In a two-stage belt drive under a robot's forearm, this wheel takes a 9 mm belt of 3GT form from a 16-tooth motor pulley, at 3.875:1, and turns an upright 8 mm shaft. The shaft's shoulder faces down and is the datum: the belt's middle lies 3.4 mm above it, a fixed bearing housing of 38 mm comes down to 0.7 mm above it, and the frame's underside is at 9.4 mm. The shaft goes on for 9.6 mm below, with a flat 0.5 mm deep near its end. A cover leaves 63 mm across down to 3.6 mm below the datum, and 22 mm across down to 11 mm. The wheel is pushed up from below into a belt that already hangs there; it carries 2.8 N m at peak and 1,200 rpm, and production is 1,000 a year.

Sixty-two teeth give the ratio, and 6061-T6 toothed bar supplies them, so the wheel is a turning job. The belt runs beside the fixed housing, not below it. The wheel is therefore hollow from above: a well, 41 mm wide and 8.3 mm deep, takes the housing in with 1.5 mm all round. This brings the belt close to the bearing and saves height.

The well's floor is a 2.5 mm web that rests on the shaft's shoulder. Below it a 20 mm hub holds the 8 mm bore and two M4 set screws at right angles, one of them on the flat. At 2.8 N m the belt pulls with 94 N.

The top is open, so the wheel slides up into the hanging belt. The flange that keeps the belt from dropping sits on the lower side, as a thin ring under a rolled lip.

The part in CadQuery (millimetres):

```python
"""Layshaft wheel, drawn upside down: z = 0 is its open top, +z points down, and the shaft's shoulder lies at z = 8.3."""

import math
import cadquery as cq

LEAD_IN = 0.5


def polar(r, angle, centre=(0, 0)):
    return centre[0] + r * math.cos(math.radians(angle)), centre[1] + r * math.sin(math.radians(angle))


def rise(height, angle):
    return height * math.tan(math.radians(angle))


BELT_PITCH = 3
BELT_WIDTH = 9
CORD_DEPTH = 0.38
FLANK_R, FLANK_AT, CROWN_R, TIP_EDGE, GROOVE_PLAY = 1.52, 0.61, 0.85, 0.25, 0.01  # the 3GT tooth, and the room on each side of it in a groove
BELT_ROOM, PULLEY_RIM = 0.8, 1
PULLEY_FACE = BELT_WIDTH + BELT_ROOM
LAY_LARGE_TEETH = 62
HUB_D = 20
HUB_LENGTH = 8
SMALL_SHAFT = 8
BELT_FLANGE_T, LIP_T, LIP_OVER, LIP_H = 0.8, 0.9, 0.8, 0.4  # the flange, and the pulley's lip that is rolled over it


def pitch_radius(teeth):
    return teeth * BELT_PITCH / math.tau


def tip_radius(teeth):
    return round(pitch_radius(teeth) - CORD_DEPTH, 2)


WHEEL_WELL_D = 41
WHEEL_WELL_H = 8.3
WHEEL_LIP_D = 44


def tooth(play=0):
    """The 3GT form. It stands on the Y axis and points toward -x: two flanks, struck from the belt's land, and a crown that touches both."""
    flank, crown = FLANK_R + play, CROWN_R + play
    blend = math.degrees(math.acos(FLANK_AT / (FLANK_R - CROWN_R)))
    root, middle, top = (polar(flank, 90 + angle, (0, -FLANK_AT)) for angle in (-10, 0, blend))
    return (
        cq.Workplane("XY")
        .moveTo(*root)
        .threePointArc(middle, top)
        .threePointArc((-rise(FLANK_AT, blend) - crown, 0), (top[0], -top[1]))
        .threePointArc((middle[0], -middle[1]), (root[0], -root[1]))
        .close()
    )


RIM_TOP = PULLEY_FACE + PULLEY_RIM
WHEEL_L = PULLEY_FACE + HUB_LENGTH

tip = tip_radius(LAY_LARGE_TEETH)
bore, hub = SMALL_SHAFT / 2, HUB_D / 2

# The wheel hangs hub downward, so its flange lies on the hub's side.
r = WHEEL_LIP_D / 2
neck, head = r + LIP_T, r + LIP_T + LIP_OVER
lip_z = PULLEY_FACE + BELT_FLANGE_T

wheel = (
    cq.Workplane("XZ")
    .polyline(
        [
            (WHEEL_WELL_D / 2, 0),
            (tip, 0),
            (tip, PULLEY_FACE),
            (neck, PULLEY_FACE),
            (neck, lip_z),
            (head, lip_z),
            (head, lip_z + LIP_H),
            (r, lip_z + LIP_H),
            (r, RIM_TOP),
            (hub, RIM_TOP),
            (hub, WHEEL_L - LEAD_IN),
            (hub - LEAD_IN, WHEEL_L),
            (bore + LEAD_IN, WHEEL_L),
            (bore, WHEEL_L - LEAD_IN),
            (bore, WHEEL_WELL_H + LEAD_IN),
            (bore + LEAD_IN, WHEEL_WELL_H),
            (WHEEL_WELL_D / 2, WHEEL_WELL_H),
        ]
    )
    .close()
    .revolve(360, (0, 0, 0), (0, 1, 0))
)

# the teeth's tips are rounded so that they don't chafe the belt
groove = tooth(GROOVE_PLAY).extrude(PULLEY_FACE).val()
grooves = cq.Workplane("XY").polarArray(tip, 0, 360, LAY_LARGE_TEETH).eachpoint(lambda loc: groove.moved(loc))
wheel = (
    wheel.cut(grooves)
    .edges("|Z")
    .filter(lambda e: math.hypot(e.Center().x, e.Center().y) > tip - TIP_EDGE)
    .fillet(TIP_EDGE)
)

# set screws, M4
screw_z = PULLEY_FACE + (HUB_LENGTH + PULLEY_RIM) / 2
screw_hole = cq.Workplane("YZ", origin=(hub, 0, screw_z)).circle(4 / 2).extrude(-((HUB_D - SMALL_SHAFT) / 2 + 1))
for angle in (0, 90):
    wheel = wheel.cut(screw_hole.rotate((0, 0, 0), (0, 0, 1), angle))

result = wheel
```
